Oily sheet, 0.5 to 2 mm thick, slips between smooth faces. The clamp therefore wants one small tip that bites from below, against a flat aluminium pad above, and that a fitter can change on the press.

Measure from the tip's underside. It rests on a steel spacer ring, 8.5 mm outside, 5.2 inside and 3 thick. Below the ring is an M5 thread, 8.5 mm deep. The sheet's underside lies 10 mm above the datum.

Grip presses down on the tip with up to 2,400 N, and a snagged panel may drag its top sideways with 890 N. One per clamp, 300 a year plus spares.

Biting calls for a small hard end. The last 2 mm taper from 8.5 mm to a 1 mm land, which sinks in until the blunt cone has enough area to carry the grip. So it marks the sheet but does not go deep.

Sideways drag is the dangerous load. 890 N at 10 mm height is 8.9 N m, far too much for an M5 stud in bending. The head therefore seats on its full 8.5 mm underside. Tipping over the ring's lower edge, 13 mm down, the drag adds 890 x 13/4.25 = 2,700 N of pull to the stud, about 240 MPa in its 3.8 mm neck. The neck is 1.6 mm long and gives the thread its run-out under the head.

The stud is 9.5 mm long: 3 mm for the ring and 6.5 in the thread. Flats 7 mm apart take a spanner and start 2 mm up, which keeps the seating collar round.

It is turned from 42CrMo4, hardened at the point and blackened.

The part in OpenSCAD (millimetres):

```openscad
// Lower tip. Origin: the underside of its head.

$fn = 96;

M5 = 5;
LEAD = 0.5;  // lead-in at the stud's end
POINT_D = 8.5;
POINT_FLATS = 7;
POINT_COLLAR = 2;
POINT_H = 10;  // the cone bites into the sheet
POINT_CONE = 2;
POINT_LAND_D = 1;
STUD_L = 9.5;
STUD_RELIEF = 1.6;
STUD_RELIEF_D = 3.8;

r = POINT_D / 2;
stud = M5 / 2;
neck = STUD_RELIEF_D / 2;

module turned_body() {
    rotate_extrude()
        polygon([
            [0, -STUD_L],
            [stud - LEAD, -STUD_L],
            [stud, LEAD - STUD_L],
            [stud, -STUD_RELIEF],
            [neck, -STUD_RELIEF],
            [neck, 0],
            [r, 0],
            [r, POINT_H - POINT_CONE],
            [POINT_LAND_D / 2, POINT_H],
            [0, POINT_H]
        ]);
}

difference() {
    turned_body();
    for (a = [0, 180])
        rotate([0, 0, a])
            translate([POINT_FLATS / 2, -POINT_D / 2, POINT_COLLAR])
                cube([POINT_D, POINT_D, POINT_H]);
}
```
